This box keeps a drone's electronics dry (IP65). Origin: its centre on the frame's lower plate; y rearward, z up.

- M4 screws from below at (±92, ±62).
- Circuit board 140 × 104 mm, centred at y 16, underside at z 18.5; M3 screws at (±63, −29) and (±28, 62).
- Bought grommets for leads. Front wall: 20 mm holes at x 0 and ±38, z 24.8; 9 mm at x ±62, z 18.5, and x 0, z 56. Both side walls: 20 mm at y −13 and 12, z 24.8; 34 × 16 mm at y 46, z 28.5. Also at y −44, z 24.8: 20 mm in the −x wall, 9 mm in the +x wall.
- A gasketed flat lid must come off without unplugging anything.
- An upper plate is later lowered over the box. Its opening combines 218 × 154, 280 × 112 and 114 × 166 mm rectangles.
- 100 a year.

Fourteen openings in three walls, posts, feet and a gasket groove would need a costly mould with slides. At 100 a year I print the box in PA12 powder and seal its porous skin with paint.

It is 206 × 142 mm with 1.9 mm walls, the thickness that the grommets' grooves are set for. Every lead enters through a wall and none through the lid, so the lid lifts off free. Four feet hold the floor 9.5 mm above the plate, and four posts carry the board so that its connectors line up with the grommets. All screws go into brass heat-set inserts, because threads in nylon would wear.

The top edge thickens to a 6 mm rim with a groove, 3.4 wide and 2 deep, for a 3 mm foam gasket. Eight ears outside the groove take the lid's screws, so no screw hole leads into the box. They stand where the upper plate's opening is widened, and the plate passes over them.

CAD program (build123d, mm):

```python
"""Bay. The box stands on the lower deck, and is cabled before the upper one goes on. Every lead enters by a grommet, so that the lid comes off free; the print is sealed with paint.
Coordinates are the whole drone's: the brief's origin lies here at (0, -291, 547.5), with the axes the same way."""

import math
from build123d import *

X, Y, Z = Vector(1, 0, 0), Vector(0, 1, 0), Vector(0, 0, 1)
UPWARD = (Align.CENTER, Align.CENTER, Align.MIN)
DOWNWARD = (Align.CENTER, Align.CENTER, Align.MAX)
SIDES = (1, -1)


def facing(point, way):
    """A place whose z points along way: the mouth of a hole, or the seat of a screw's head."""
    return Plane(origin=point, z_dir=way).location


INSERT = {3: (4, 4), 4: (5, 6)}  # heat-set inserts: hole, length
ARM_Z = 570
BEAM = 45
DECK_T = 1.9
LOW_Z = ARM_Z - BEAM / 2
BAY, BAY_Y, BAY_ZS, BAY_WALL = (206, 142, 5), -291, (557, 617), DECK_T  # the sealed box for the electronics
BAY_RIM = (6, 4)
BAY_GROOVE = (1.2, 3.4, 2)
BAY_EAR = (9, 8)
BAY_FOOT_D, BAY_FEET = 11, [(s * 92, BAY_Y + t * 62) for s in SIDES for t in SIDES]
BAY_EARS = [(s * x, BAY_Y + t * y) for x, y in ((BAY[0] / 2 + 6.5, 42), (50, BAY[1] / 2 + 6.5)) for s in SIDES for t in SIDES]
BOARD = (140, 104, 2)
BOARD_Y = -275
BOARD_Z = 566
BOARD_BOSS_D = 8.5
BOARD_HOLES = [(s * x, y) for x, y in ((63, -45), (28, 46)) for s in SIDES]
BOARD_SOCKETS = [(0, -38, -90), (38, -38, -90), (56, -4, 0), (-56, -29, 180), (-56, -4, 180), (-38, -38, -90), (56, -29, 0)]
TERMINAL_YS = (39, 21)  # plus and minus, on each side
PLUG_SIZE = (34, 16, 8.5)
LUG_Z_UP = 8
GROMMET_HOLE, SMALL_GROMMET_HOLE, PAIR_GROMMET_HOLE = 20, 9, 16  # a plug or lug passes through the bare hole
GROMMETS, AERIAL_ENTRY, SATELLITE_ENTRY_Z = [(130, BOARD_Y + BOARD_SOCKETS[6][1]), (-128, -335)], (62, 566), 603.5
BOARD_POSTS = [(x, BOARD_Y + y) for x, y in BOARD_HOLES]


def drill(places, d, depth):
    """Holes that run into the piece from each place."""
    with Locations(*places):
        Cylinder(d / 2, depth, align=DOWNWARD, mode=Mode.SUBTRACT)


def rod(place, d, length, mode=Mode.ADD):
    with Locations(place):
        Cylinder(d / 2, length, align=UPWARD, mode=mode)


def rounded(size, more=0, at=Pos()):
    """A rectangle (width, length, corner), grown all round."""
    width, length, corner = size
    with BuildSketch(Plane(at)) as outline:
        RectangleRounded(width + 2 * more, length + 2 * more, corner + more)
    return outline.sketch


def opening(d, pitch, at):
    """A round hole, or with a pitch an oval one."""
    with BuildSketch(Plane(at)) as outline:
        SlotCenterToCenter(pitch, d) if pitch else Circle(d / 2)
    return outline.sketch


BAY_INSIDE = (BAY[0] - 2 * BAY_WALL, BAY[1] - 2 * BAY_WALL, BAY[2] - BAY_WALL)
BOARD_TOP = BOARD_Z + BOARD[2]
PLUG_Z, LUG_END_Z = BOARD_TOP + PLUG_SIZE[2] / 2, BOARD_TOP + LUG_Z_UP


def side_entry(side, y, z, up=Y):
    """A grommet's seat on a side wall of the box; its z points inward."""
    return Plane((side * BAY[0] / 2, y, z), up, -X * side).location


def front_entry(x, z):
    return facing((x, BAY_Y - BAY[1] / 2, z), Y)


SOCKET_ENTRIES = [front_entry(x, PLUG_Z) if angle == -90 else side_entry(x / abs(x), BOARD_Y + y, PLUG_Z) for x, y, angle in BOARD_SOCKETS]
PAIR_ENTRIES, PAIR_PITCH = [side_entry(s, BOARD_Y + sum(TERMINAL_YS) / 2, LUG_END_Z) for s in SIDES], TERMINAL_YS[0] - TERMINAL_YS[1]
SENSOR_ENTRY = side_entry(-1, GROMMETS[1][1], PLUG_Z, -Z)
SMALL_ENTRIES = [*[front_entry(s * AERIAL_ENTRY[0], AERIAL_ENTRY[1]) for s in SIDES], front_entry(0, SATELLITE_ENTRY_Z), side_entry(1, GROMMETS[1][1], PLUG_Z)]
BOARD_INSERTS, LID_INSERTS = [Pos(x, y, BOARD_Z) for x, y in BOARD_POSTS], [Pos(x, y, BAY_ZS[1]) for x, y in BAY_EARS]
FOOT_INSERTS = [facing((x, y, LOW_Z), -Z) for x, y in BAY_FEET]


def bay_top(z):
    """The outline of the box's rim and lid."""
    with BuildSketch(Plane.XY.offset(z)) as outline:
        add(rounded(BAY_INSIDE, BAY_RIM[0], Pos(0, BAY_Y, 0)))
        with Locations(*BAY_EARS):
            Circle(BAY_EAR[0] / 2)
    return outline.sketch


(floor, top), (start, width, depth) = BAY_ZS, BAY_GROOVE
at = lambda z: Pos(0, BAY_Y, z)
with BuildPart() as bay:
    extrude(rounded(BAY, at=at(floor)), top - floor)
    extrude(bay_top(top), -BAY_RIM[1])
    for x, y in BAY_EARS:
        inward = -X * x / abs(x) if abs(x) > BAY[0] / 2 else Y * math.copysign(1, BAY_Y - y)
        with BuildSketch(Plane((x, y, top), inward, Z)):
            SlotCenterPoint((BAY_EAR[0] / 2, 0), (0, 0), BAY_EAR[0])
        extrude(amount=-BAY_EAR[1])
    for x, y in BAY_FEET:
        rod(Pos(x, y, LOW_Z), BAY_FOOT_D, floor - LOW_Z)
    extrude(rounded(BAY_INSIDE, at=at(floor + BAY_WALL)), top - floor, mode=Mode.SUBTRACT)
    with BuildSketch(Plane.XY.offset(top)):
        add(rounded(BAY_INSIDE, start + width, at(0)))
        add(rounded(BAY_INSIDE, start, at(0)), mode=Mode.SUBTRACT)
    extrude(amount=-depth, mode=Mode.SUBTRACT)
    for x, y in BOARD_POSTS:
        rod(Pos(x, y, floor), BOARD_BOSS_D, BOARD_Z - floor)
    for seats, size in ((BOARD_INSERTS + LID_INSERTS, 3), (FOOT_INSERTS, 4)):
        drill(seats, INSERT[size][0], INSERT[size][1] + 2)
    for places, d, pitch in (([*SOCKET_ENTRIES, SENSOR_ENTRY], GROMMET_HOLE, 0), (SMALL_ENTRIES, SMALL_GROMMET_HOLE, 0), (PAIR_ENTRIES, PAIR_GROMMET_HOLE, PAIR_PITCH)):
        for place in places:
            extrude(opening(d, pitch, place), BAY_WALL, mode=Mode.SUBTRACT)

result = bay.part
```
